Underside of a window cleaning robot; carries the inner units and floors the vacuum duct. Datum: fan axis, glass at z = 0; mm.

- Wheels turn below at (±75, 0). Outside their hubs they reach z 12.5 up to radius 24.6, then z 9.5 up to radius 48; the rim and its cloth beyond reach z 12. Air rises round the deck cover's 25 mm bearing bosses, which end at z 13.5.
- A silicone seal of 54.4 mm bore stretches on round each wheel axis, between z 11.3 and 13.5. Its upper face has four slots for keys, 3.3 mm wide and 1.2 mm deep, at radius 29.7.
- Deck cover: underside z 20, but two 7.6 mm pin bosses reach down to z 15.9 at ±(96.6, 21.6); screws at (±34.5, ±28), ±(107, -14), ±(94, 54), (0, ±45); 3 mm hole at (43, -27), slot at (-43, 27).
- Foam gasket between them, squeezed to 1 mm.
- Top shell: edge z 25, radius 68 round (±72, 0), rebated inside to radius 66.8 for a height of 2 mm; screw bosses end at z 34, at (±124, ±24), (0, ±57).
- Main board: z 43.5, screws (91.5, -40.5), (119, 0). Sensor board: z 24, screws (34, -53), (88, -53).
- Battery 52 x 28.6 x 28.6 at (-56, 46.6), its long edges rounded to 7.2 mm, on 1 mm tape.
- 3.6 mm rope at (±133.5, 0).
- Vacuum to 5.6 kPa; damp; some fan exhaust leaves here, part of it past the drive motors, which lie above ±(56, 43).
- 100,000 a year.

The tray needs many posts at different heights and an airtight channel, all drawn in one line. I mould it in ABS with a 2 mm floor, from z 13.5 to 15.5.

The duct's wall is a closed loop ending at z 19, which leaves the gasket its 1 mm under the deck cover. Holes of 39 mm at the wheel axes leave a 7 mm ring for air round the bearing bosses. A collar of 55.6 mm round each hole stretches the seal, and four keys stop it turning.

Screw towers are hollow from below, with 2 mm left under each joint. The heads sink in and the walls stay even. Two pegs with crush ribs centre the deck cover, and the slot absorbs differences in shrinkage.

A tongue 1.8 mm high runs round the rim and locates the shell. A 5 mm eye at each tip can take the rope. Twenty-two slots let exhaust out, and two ribs hold the battery endways.

CAD program (FreeCAD, mm):

```python
"""Base."""

import math
import FreeCAD as App
import Part
from FreeCAD import Vector

DRAFT, FINE_DRAFT = 1.0, 0.6
WALL = 2.0
PILOT_D = 2.3
CLEAR_D = 3.3
HEAD_ROOM_D = 6.2
BOSS_D = 6.0
PAD_X = 75
PORT_R = (11.5, 25)
COLLAR_R = 27.8
COLLAR_Z = 11.3
SEAL_KEYS = 4
SEAL_KEY_R = 29.7
BODY_X = 72
BASE_Z, FLOOR_Z, RIM_Z, TONGUE_H = 13.5, 15.5, 25, 1.8
BASE_ROWS = [(63.9, BASE_Z), (67.4, 16.7), (67.7, RIM_Z)]  # radius, height
TRAY_ROWS = [(63.2, FLOOR_Z), (65.4, 17.6), (65.6, RIM_Z + TONGUE_H)]
TONGUE_R = 66.6
DUCT_R = 20
GASKET_GAP = 1.0
DECK_Z = 20
TOWER_Z = 34
DECK_SCREWS = [(s * x, s * y) for s in (1, -1) for x, y in ((34.5, 28), (34.5, -28), (107, -14), (94, 54), (0, 45))]
PEG_D, PEG_PLAY, PEG_CRUSH, DECK_PEGS = 3, 0.25, 0.03, [(43, -27), (-43, 27)]
SHELL_SCREWS = [(x, s * y) for x, y in ((124, 24), (0, 57), (-124, 24)) for s in (1, -1)]
BASE_VENTS = [(s * x, s * y) for s in (1, -1) for x, y in [(x, 55) for x in (-13, -9, 9, 13)] + [(43 + 4 * k, 43) for k in range(7)]]  # at the waist and under the drive motors
EYE_X = 133.5
EYE_D = 5
EYE_ROOF_Z = 21.5
EYE_POCKET_R = 4.3
MAIN_BOARD_Z = 43.5
BASE_POSTS = [(91.5, -40.5), (119, 0)]
SENSOR_BOARD_AT = (61, -53)
SENSOR_BOARD_Z = 24
SENSOR_SCREWS = [(SENSOR_BOARD_AT[0] + s * 27, SENSOR_BOARD_AT[1]) for s in (1, -1)]
PACK_AT = (-56, 46.6)
PACK_L = 52
PACK_W = 28.6

UP = Vector(0, 0, 1)


def stadium(half, r, z):
    """A slot along X at height z, its ends of radius r centred half to each side."""
    a, b = Vector(half, -r, z), Vector(half, r, z)
    c, d = Vector(-half, r, z), Vector(-half, -r, z)
    return Part.Wire([
        Part.Arc(a, Vector(half + r, 0, z), b).toShape(),
        Part.makeLine(b, c),
        Part.Arc(c, Vector(-half - r, 0, z), d).toShape(),
        Part.makeLine(d, a),
    ])


def oblong(length, width, z, r=0, at=(0, 0), angle=0):
    x, y = length / 2 - r, width / 2 - r
    corners = [Vector(x, y, 0), Vector(-x, y, 0), Vector(-x, -y, 0), Vector(x, -y, 0)]
    if r:
        arcs = [Part.makeCircle(r, c, UP, 90 * k, 90 * k + 90) for k, c in enumerate(corners)]
        edges = []
        for k, arc in enumerate(arcs):
            edges += [arc, Part.makeLine(arc.Vertexes[-1].Point, arcs[(k + 1) % 4].Vertexes[0].Point)]
        wire = Part.Wire(edges)
    else:
        wire = Part.makePolygon(corners + corners[:1])
    wire.Placement = App.Placement(Vector(at[0], at[1], z), App.Rotation(UP, angle))
    return wire


def loft(*wires):
    return Part.makeLoft(list(wires), True, True)


def turned(*points):
    """A solid turned about the Z axis, from the corners (r, z) of half its section."""
    corners = [Vector(r, 0, z) for r, z in points]
    return Part.Face(Part.makePolygon(corners + corners[:1])).revolve(Vector(0, 0, 0), UP, 360)


def lean(height, draft=DRAFT):
    """What a wall of that height gains by its draft."""
    return abs(height) * math.tan(math.radians(draft))


def post(d, root, tip, at):
    """A drafted boss or core pin that is d across at its tip."""
    return Part.makeCone(d / 2 + lean(tip - root), d / 2, tip - root, Vector(at[0], at[1], root))


def pin(d, z0, z1, at):
    """A straight pin or hole."""
    return Part.makeCylinder(d / 2, z1 - z0, Vector(at[0], at[1], z0))


def pilot(mouth, floor, at):
    """The cored hole of a thread-forming screw, PILOT_D across at its mouth."""
    return Part.makeCone(PILOT_D / 2 - lean(floor - mouth, FINE_DRAFT), PILOT_D / 2, mouth - floor, Vector(at[0], at[1], floor))


def block(length, width, root, tip, at=(0, 0), angle=0, r=0):
    """A drafted rib, pad or pocket that measures length x width at its tip."""
    grow = lean(tip - root) * 0.7
    return loft(oblong(length + 2 * grow, width + 2 * grow, root, r and r + grow, at, angle), oblong(length, width, tip, r, at, angle))


def heading(a, b):
    return math.degrees(math.atan2(b[1] - a[1], b[0] - a[0]))


def polar(r, angle, centre=(0, 0)):
    return (centre[0] + r * math.cos(math.radians(angle)), centre[1] + r * math.sin(math.radians(angle)))


def edges_at(shape, *heights):
    return [e for e in shape.Edges if any(abs(e.CenterOfMass.z - z) < 1e-4 for z in heights)]


def eye_block(r, root, tip, side):
    """A block of radius r round a rope eye that runs out through the tip of the body."""
    return block(30, 2 * r, root, tip, (side * (EYE_X + 15 - r), 0), r=r - 0.3)


def tray(inset=0.0):
    body = loft(*[stadium(BODY_X, r - inset, z + inset * k) for (r, z), k in zip(BASE_ROWS, (1, 0.4, 0))])
    if not inset:
        body = body.makeFillet(2, edges_at(body, BASE_Z, BASE_ROWS[1][1]))
    tongue = loft(stadium(BODY_X, TONGUE_R, RIM_Z), stadium(BODY_X, TONGUE_R - 0.05, RIM_Z + TONGUE_H))
    return body.fuse(tongue).removeSplitter()


def peg(root, seat, tip):
    """A locating peg on a foot that ends at the seat. Four crush ribs centre it in the other piece's wall, and above that it tapers."""
    r, foot, rib_r = (PEG_D - PEG_PLAY) / 2, PEG_D / 2 + 0.3, 0.6
    ridge = turned((0, seat), (rib_r, seat), (rib_r, seat + WALL), (rib_r / 3, seat + WALL + 1.5), (0, seat + WALL + 1.5))
    core = turned((0, root), (foot + lean(seat - root), root), (foot, seat), (r, seat), (r, seat + WALL), (r - 0.5, tip), (0, tip))
    ridges = [ridge.translated(Vector(*polar(PEG_D / 2 + PEG_CRUSH - rib_r, 90 * k), 0)) for k in range(4)]
    return core.fuse(ridges).removeSplitter()


root, wall_top = FLOOR_Z - 0.5, DECK_Z - GASKET_GAP
pads = [(PAD_X, 0), (-PAD_X, 0)]
inner = tray(0.8)
eyes = [eye_block(EYE_POCKET_R + 1.8, root, RIM_Z + TONGUE_H, side).common(inner) for side in (1, -1)]

part = tray().cut(loft(*[stadium(BODY_X, r, z) for r, z in TRAY_ROWS]))
part = part.fuse(eyes).removeSplitter()
part = part.cut([eye_block(EYE_POCKET_R, BASE_Z - 1, EYE_ROOF_Z, side) for side in (1, -1)])
part = part.cut([post(EYE_D, EYE_ROOF_Z, RIM_Z + TONGUE_H, (side * EYE_X, 0)) for side in (1, -1)])

# air duct with its ports and seal collars
part = part.fuse(loft(stadium(PAD_X, DUCT_R + 1.9, root), stadium(PAD_X, DUCT_R + 1.8, wall_top))).removeSplitter()
part = part.cut(loft(stadium(PAD_X, DUCT_R, FLOOR_Z), stadium(PAD_X, DUCT_R + 0.1, wall_top))).removeSplitter()
collar = turned((PORT_R[1] + 0.8, BASE_Z), (PORT_R[1] + 0.9, COLLAR_Z), (COLLAR_R - 0.4, COLLAR_Z), (COLLAR_R, COLLAR_Z + 0.4), (COLLAR_R, BASE_Z))
part = part.fuse([collar.translated(Vector(x, y, 0)) for x, y in pads]).removeSplitter()
part = part.cut([pin(2 * DUCT_R - 1, BASE_Z, FLOOR_Z, at) for at in pads])
keys = []
for centre in pads:
    for k in range(SEAL_KEYS):
        angle = 360 / SEAL_KEYS * k
        keys.append(block(1.2, 3, BASE_Z, COLLAR_Z + 1.2, polar(SEAL_KEY_R, angle, centre), angle))
part = part.fuse(keys).removeSplitter()

# towers, pegs and posts
for places, top in ((SHELL_SCREWS, TOWER_Z), (DECK_SCREWS, DECK_Z)):
    part = part.fuse([post(HEAD_ROOM_D + 3.2, root, top, at) for at in places]).removeSplitter()
    part = part.cut([post(HEAD_ROOM_D, BASE_Z, top - WALL, at) for at in places])
    part = part.cut([pin(CLEAR_D, BASE_Z, top, at) for at in places])
deck_peg = peg(root, DECK_Z, DECK_Z + 2 * WALL + 1).rotated(Vector(0, 0, 0), UP, heading(*DECK_PEGS))
part = part.fuse([deck_peg.translated(Vector(x, y, 0)) for x, y in DECK_PEGS]).removeSplitter()
part = part.fuse([post(BOSS_D - 0.2, root, SENSOR_BOARD_Z, at) for at in SENSOR_SCREWS]).removeSplitter()
part = part.cut([pilot(SENSOR_BOARD_Z, FLOOR_Z - 0.3, at) for at in SENSOR_SCREWS])
part = part.fuse([post(BOSS_D, root, MAIN_BOARD_Z, at) for at in BASE_POSTS]).removeSplitter()
part = part.cut([pilot(MAIN_BOARD_Z, MAIN_BOARD_Z - 10, at) for at in BASE_POSTS])
part = part.cut([post(3, BASE_Z, MAIN_BOARD_Z - 12, at) for at in BASE_POSTS])

# battery pocket and exhaust slots
part = part.fuse([block(1.3, PACK_W - 8, root, RIM_Z + 1, (PACK_AT[0] + side * (PACK_L / 2 + 1.1), PACK_AT[1])) for side in (1, -1)]).removeSplitter()
vent = Part.Face(stadium(4, 1, BASE_Z)).extrude(Vector(0, 0, WALL)).rotated(Vector(0, 0, 0), UP, 90)
part = part.cut([vent.translated(Vector(x, y, 0)) for x, y in BASE_VENTS])

result = part.removeSplitter()
Part.show(result)
```
